A story player for children, shaped like a robot's head, needs its upper housing half. Positions x/y/z in mm: from the middle, to the back, up from the table.

- Lower shell: 90 wide, y −37 to 62, corners R22 in front and R30 behind; edge z 12.5 in front, sloping 33° off vertical through y −1, z 45, to z 69.5 behind, with bends of R30 in front and R20 behind. Lip 2 high, 1.15 in from outside. Screws 2.6×8 rise 6 mm out of it at ±22/−21/8 and ±22/43/64.
- Face panel 75.5×62, R16.3, centred on 0/−21/56, leaning back 33°. Its forks take 2.2 screws at ±12/9/78 (from below) and ±12/−30.7/20 (from behind).
- Story disc, an oval on top: flat foot 45.6×34.2 at 0/27.5/84, centred within 0.5. Its Ø8 magnets at ±15/27.5 lie 1.3 above the foot; matching Ø8×3 magnets go 4 mm below them.
- Five Ø2.1 contacts, pitch 3.6, y 31.8, flush with the seat; their board's top is at z 77, screws ±6/20.5.
- Microphone boot Ø5.6×2.6 at y 1.5, facing up.
- Knob necks Ø12.4 along x at y −1, z 45, each with a Ø26 flange behind the wall, x 40 to 42, that keeps the knob in against a 90 N pull.
- 50,000 yearly; 100 g parcel shocks.

The disc seat and the leaning face decide this shape. It is injection moulded in ABS with 2.2 mm walls and a 2 mm seat; one slide forms the face's rim from the front and another the inside of the chin.

The seat's floor is 46.6 × 35 mm, 0.5 mm larger than the foot at each end, and its wall starts at about 35°, so the disc slides to the middle. Magnet pockets open downward and leave 2.7 mm of plastic above; with the disc's 1.3 mm that makes the 4 mm gap. Contact holes narrow toward the top, to 2.3 mm.

The panel's opening has 0.2 mm of play a side. Rear screws enter posts, 5.8 mm across at the root, that hang from the roof. The front ones can't be reached that way, because the face is above them, so two channel-shaped arms reach back from the chin, over the lower shell's lip.

The edge has a step for that lip with 0.1 mm of play, and half of a 13.4 mm hole for each knob's neck. A 1 mm pinhole lets sound to the microphone.

CAD program (CadQuery, mm):

```python
"""Upper shell."""

from math import cos, radians, sin, tan
import cadquery as cq

HALF = 45
FRONT = -37
BACK = 62
TOP = 86.5
FRONT_R = 22
BACK_R = 30
TOP_R = 17
WALL = 2.2
DRAFT = 0.6
LEAN, FACE_Y, FACE_Z = 33, -21, 56
SIN, COS = sin(radians(LEAN)), cos(radians(LEAN))
FACE = cq.Plane((0, FACE_Y, FACE_Z), (1, 0, 0), (0, -COS, SIN))  # x across the face, y up it, z out of it
KNOB_Y = -1
KNOB_Z = 45
SEAM_LOW, SEAM_HIGH, SEAM_LOW_R, SEAM_HIGH_R, SEAM_GAP = 12.5, 69.5, 30, 20, 0.1
SEAM_DEPTH = (KNOB_Y - FACE_Y) * COS - (KNOB_Z - FACE_Z) * SIN  # the seam runs through the knobs' axis, parallel to the face
LIP_HEIGHT, LIP_INSET, LIP_PLAY = 2, 1.15, 0.1
KNOB_HOLE, KNOB_WAY_FLARE = 13.4, 2  # both shells close round each knob's neck, and take a pull or a knock once its play is used up
RIM_ROWS = [(0, 41.2, 34.5, -34.7, 19.7, 19.7, 19, 19), (0.2, 42.2, 35.6, -35.8, 20.7, 20.7, 20, 20), (0.7, 43.1, 36.5, -36.8, 21.5, 21.5, 20.8, 20.8),
            (1.5, 43.7, 37.25, -37.6, 22, 22, 21.3, 21.3), (2.6, 44.05, 38, -38.2, 22, 22.3, 21.6, 21.6), (3.9, 44.25, 38.9, -38.8, 21.2, 22.2, 21.8, 22),
            (5.4, 44.4, 39.85, -39.7, 19.9, 21.7, 21.9, 22.8), (7, 44.5, 40.9, -41.1, 18.7, 21.2, 22, 24.5), (8.6, 44.6, 41.95, -42.9, 17.8, 20.8, 22, 27.5),
            (10.2, 44.66, 43, -45.1, 17.3, 20.5, 22, 31.5), (11.8, 44.72, 44.03, -47.55, 17.1, 20.35, 22, 35.7), (13.4, 44.77, 45.07, -50, 17, 20.3, 22, 38.9)]
ROOM_ROWS = [(2.2, 41, 33.9, -34.5, 19, 19, 19, 19), (3.2, 41.9, 35.8, -36.1, 19.6, 20, 19.5, 19.6), (6.3, 42.25, 37.8, -37.3, 17.2, 19.2, 19.8, 21.3),
             (9, 42.4, 39.55, -39.9, 15.5, 18.1, 19.8, 26.5), (12, 42.5, 41.5, -43.8, 14.9, 17.7, 19.8, 33)]
BLEND_DEPTH, BLEND_NARROW = 15, 0.18  # where the rim has run out into the plain body
PANEL = (75.5, 62, 16.3)
PANEL_PLAY = 0.2
BROW_SCREW, CHIN_SCREW = cq.Plane((0, 9, 78), (1, 0, 0), (0, 0, -1)), cq.Plane((0, -30.7, 20), (-1, 0, 0), (0, 1, 0))  # on the bosses' faces; y points to the panel
FORK_X = (-12, 12)
OVAL = 0.75
SEAT_Y = 27.5
SEAT_Z = 84
SEAT_T = 2
SEAT_PROFILE = [(23.3, 0), (23.8, 0.36), (24.4, 0.72), (25.2, 1.03), (26.4, 1.32), (28, 1.6), (31.5, 2.2), (35, 2.8)]  # it rises from the floor at 35 degrees, which centres the foot within 0.5
CONTACT_PITCH = 3.6
CONTACT_Y = 4.3
BARREL_D = 2.1
CONTACTS = [(k * CONTACT_PITCH, CONTACT_Y) for k in range(-2, 3)]
MAGNET_D = 8
MAGNET_X = 15
MAGNET_SKIN = 2.7  # two pairs, 4 apart, pull 3.7 N against the 1.5 of the contacts' springs; with its own weight of 0.1 the disc lifts off with 2.3 N, and the player weighs 2.9
MIC_Y, MIC_HOLE = 1.5, 1
MIC_BOOT_D = 5.4
MIC_BOOT_T = 2.6
PILOT = 1.75
BOSS_D = 4.8
CASE_PILOT = 2.05
FRONT_WELLS, FRONT_WELL_TOP = [(x, -21) for x in (-22, 22)], 8
REAR_WELLS, REAR_WELL_TOP = [(x, 43) for x in (-22, 22)], 64
ARM_WIDTH, ARM_TOP = 5.8, -35  # the arms that carry the front screws end below the face panel
ARM_UNDERSIDE = [(-24, FRONT_WELL_TOP), (FRONT + 3.4, SEAM_LOW + LIP_HEIGHT + 0.5), (FRONT + 1.5, SEAM_LOW + LIP_HEIGHT + 0.5)]
SEAT_BOARD_TOP = 77
SEAT_SCREWS = [(-6, -7), (6, -7)]


def rounded(size, grow=0.0):
    """A rounded rectangle (width, height, radius), grown on every side."""
    return cq.Sketch().rect(size[0] + 2 * grow, size[1] + 2 * grow).vertices().fillet(size[2] + grow)


def loft(wires, ruled=False):
    """A solid through closed wires."""
    return cq.Workplane(obj=cq.Solid.makeLoft(wires, ruled))


def above(plane, offset=0.0):
    """A block that fills the space on the outer side of a plane."""
    return cq.Workplane(plane).workplane(offset=offset).rect(400, 400).extrude(200)


def place(shape, points, plane="XY"):
    """Copies of a shape at points on a plane."""
    return cq.Workplane(plane).pushPoints(points).eachpoint(lambda loc: shape.moved(loc), True)


def peg(diameter, start, end, draft=DRAFT):
    """A round boss or cored hole along z: so wide at its start, and narrower toward its end."""
    length = abs(end - start)
    direction = cq.Vector(0, 0, 1 if end > start else -1)
    return cq.Solid.makeCone(diameter / 2, diameter / 2 - length * tan(radians(draft)), length, cq.Vector(0, 0, start), direction)


def pilot(diameter, start, end):
    """The hole for a thread-forming screw, with its lead-in."""
    return peg(diameter, start, end, 0.5).fuse(peg(diameter + 0.5, start, start + (0.5 if end > start else -0.5), 35))


def prism(inset, bottom=-30, top=100):
    """The body's outline seen from above, drawn up through the whole body."""
    return (
        cq.Workplane("XY", origin=(0, (FRONT + BACK) / 2, bottom))
        .rect(2 * (HALF - inset), BACK - FRONT - 2 * inset)
        .extrude(top - bottom)
        .edges("|Z and <Y").fillet(FRONT_R - inset)
        .edges("|Z and >Y").fillet(BACK_R - inset)
    )


def section(depth, half, top, bottom, upper_x, upper_y, lower_x, lower_y):
    """One section of the head: four straight sides and four elliptic corners."""
    corners = [(upper_x, upper_y, half - upper_x, top - upper_y), (upper_x, upper_y, upper_x - half, top - upper_y),
               (lower_x, lower_y, lower_x - half, bottom + lower_y), (lower_x, lower_y, half - lower_x, bottom + lower_y)]
    arcs = [
        cq.Edge.makeEllipse(a, b, cq.Vector(x, y, -depth), cq.Vector(0, 0, 1), cq.Vector(1, 0, 0), 90 * k, 90 * k + 90)
        for k, (a, b, x, y) in enumerate(corners)
    ]
    edges = [edge for a, b in zip(arcs, arcs[1:] + arcs[:1]) for edge in (a, cq.Edge.makeLine(a.endPoint(), b.startPoint()))]
    return cq.Wire.assembleEdges(edges).moved(cq.Location(FACE))


def plain_section(depth, inset=0.0, narrow=0.0):
    """The section that the plain rounded body has at that depth behind the face."""
    upper, lower = TOP_R - inset, FRONT_R - inset
    top, bottom = (TOP - inset - FACE_Z + depth * SIN) / COS, (FRONT + inset - FACE_Y - depth * COS) / SIN
    return section(depth, HALF - inset - narrow, top, bottom, upper, upper / COS, lower, lower / SIN)


def crown(inset):
    """The plain rounded body behind the seam's slope."""
    return prism(inset, -20, TOP - inset).edges(">Z").fillet(TOP_R - inset).cut(above(FACE, -SEAM_DEPTH))


def oval(rings, ruled=True):
    """An oval body through rings of (half length, height)."""
    return loft([cq.Wire.makeEllipse(r, r * OVAL, cq.Vector(0, 0, z), cq.Vector(0, 0, 1), cq.Vector(1, 0, 0)) for r, z in rings], ruled)


def seat(under=0.0):
    """The dish that takes the disc; with under, the underside of its wall."""
    rings = [(r + under / 4, z - under) for r, z in SEAT_PROFILE]
    return oval(rings, ruled=False).union(oval([rings[-1], (rings[-1][0], 5)])).translate((0, SEAT_Y, SEAT_Z))


def head():
    """The outside of the head: the face's rim, running out into the rounded body."""
    blend = plain_section(BLEND_DEPTH, narrow=BLEND_NARROW)
    return (
        crown(0)
        .union(loft([blend, plain_section(SEAM_DEPTH)], ruled=True))
        .union(loft([*(section(*row) for row in RIM_ROWS), blend]))
    )


def head_room():
    """The room inside the upper shell."""
    sections = [*(section(*row) for row in ROOM_ROWS), plain_section(BLEND_DEPTH, WALL, BLEND_NARROW), plain_section(SEAM_DEPTH, WALL)]
    return crown(WALL).union(loft(sections, ruled=True)).cut(seat(SEAT_T))


def below_seam(shift=0.0):
    """All that lies on the lower shell's side of the seam, or of a line so far above it."""
    low, high = [(FACE_Y + (SEAM_DEPTH - shift + (z + shift - FACE_Z) * SIN) / COS, z + shift) for z in (SEAM_LOW, SEAM_HIGH)]
    return (
        cq.Workplane("YZ", origin=(-120, 0, 0))
        .polyline([(-120, -60), (140, -60), (140, high[1]), high, low, (-120, low[1])])
        .close()
        .extrude(240)
        .edges(cq.selectors.NearestToPointSelector((0, *low))).fillet(SEAM_LOW_R - shift)
        .edges(cq.selectors.NearestToPointSelector((0, *high))).fillet(SEAM_HIGH_R + shift)
    )


def knob_way(way):
    """A shell's half of the holes for the knobs' necks. It opens straight up (1) or down (-1), as the shells close, and the knobs hide it"""
    radius, reach = KNOB_HOLE / 2, 25
    mouth = radius + reach * tan(radians(KNOB_WAY_FLARE))
    return (
        cq.Workplane("YZ", origin=(-2 * HALF, KNOB_Y, KNOB_Z))
        .moveTo(-radius, 0)
        .threePointArc((0, -way * radius), (radius, 0))
        .lineTo(mouth, way * reach)
        .lineTo(-mouth, way * reach)
        .close()
        .extrude(4 * HALF)
    )


def rebate():
    """The step in the upper shell that takes the lower shell's lip."""
    return prism(LIP_INSET - LIP_PLAY).intersect(below_seam(LIP_HEIGHT + 0.2))


def face_opening():
    back = rounded(PANEL, PANEL_PLAY + 0.06).moved(cq.Location(cq.Vector(0, 0, -3)))
    return cq.Workplane(FACE).placeSketch(rounded(PANEL, PANEL_PLAY), back).loft(ruled=True)


def chin_arm():
    """A channel that reaches back from the chin, over the lower shell's lip, to a front screw"""
    y = FRONT_WELLS[0][1]
    half, foot = ARM_WIDTH / 2, ARM_WIDTH / 2 + 20 * tan(radians(1))
    top = cq.Plane(FACE.origin + FACE.yDir * ARM_TOP, (1, 0, 0), FACE.yDir)
    underside = (
        cq.Workplane("YZ", origin=(-ARM_WIDTH, 0, 0))
        .polyline([(ARM_UNDERSIDE[0][0], 0), *ARM_UNDERSIDE, (FRONT + 0.8, 20), (FRONT - 2, 24), (FRONT - 2, 40), (-60, 40), (-60, 0)])
        .close()
        .extrude(2 * ARM_WIDTH)
    )
    channel = (
        cq.Workplane("XY", origin=(0, y - 8, FRONT_WELL_TOP))
        .rect(ARM_WIDTH - 2.8, 10)
        .extrude(16, taper=DRAFT)
        .cut(above(top, -1.6))
    )
    return (
        cq.Workplane("XY", origin=(0, y, FRONT_WELL_TOP))
        .moveTo(-half, 0)
        .threePointArc((0, half), (half, 0))
        .lineTo(foot, -20)
        .lineTo(-foot, -20)
        .close()
        .extrude(22)
        .cut(underside)
        .cut(above(top))
        .cut(channel)
        .cut(place(pilot(CASE_PILOT, FRONT_WELL_TOP, FRONT_WELL_TOP + 8), [(0, y)]))
    )


magnets, ceiling = [(x, SEAT_Y) for x in (-MAGNET_X, MAGNET_X)], TOP - WALL
shell = (
    head()
    .cut(head_room())
    .cut(below_seam(SEAM_GAP))
    .cut(rebate())
    .cut(knob_way(-1))
    .cut(face_opening())
)

# Bosses for the face panel
for screw in (BROW_SCREW, CHIN_SCREW):
    forks = [(x, 0) for x in FORK_X]
    shell = shell.union(place(peg(BOSS_D + 0.1, -6.5, 0, 1), forks, screw))
    shell = shell.cut(place(pilot(PILOT, 0, -5.3), forks, screw))

# Arms and posts for the case screws
shell = (
    shell.union(place(chin_arm().val(), [(x, 0) for x, _ in FRONT_WELLS]))
    .union(place(peg(5.8, ceiling + 0.4, REAR_WELL_TOP), REAR_WELLS))
    .cut(place(pilot(CASE_PILOT, REAR_WELL_TOP, ceiling - 1), REAR_WELLS))
)

# Seat, with magnet pockets and bosses for its board
seat_screws = [(x, SEAT_Y + y) for x, y in SEAT_SCREWS]
shell = (
    shell.cut(seat())
    .union(place(peg(MAGNET_D + 3, SEAT_Z - 1, SEAT_BOARD_TOP, 1), magnets))
    .cut(place(peg(MAGNET_D + 0.45, SEAT_BOARD_TOP, SEAT_Z - MAGNET_SKIN), magnets))
    .union(place(peg(BOSS_D + 0.2, SEAT_Z - 1, SEAT_BOARD_TOP, 1), seat_screws))
    .cut(place(pilot(PILOT, SEAT_BOARD_TOP, SEAT_Z - 1.4), seat_screws))
)

# Microphone pocket
shell = (
    shell.union(place(peg(MIC_BOOT_D + 2.2, ceiling + 0.2, ceiling - MIC_BOOT_T), [(0, MIC_Y)]))
    .cut(place(peg(MIC_BOOT_D, ceiling - MIC_BOOT_T - 1, ceiling), [(0, MIC_Y)]))
)

# The holes for the five contacts, and the microphone's pinhole
shell = (
    shell.cut(place(peg(BARREL_D + 0.5, SEAT_Z - SEAT_T, SEAT_Z, 4), [(x, SEAT_Y + y) for x, y in CONTACTS]))
    .cut(place(peg(MIC_HOLE + 0.1, TOP - WALL, TOP + 0.5, 1), [(0, MIC_Y)]))
)

result = shell
```
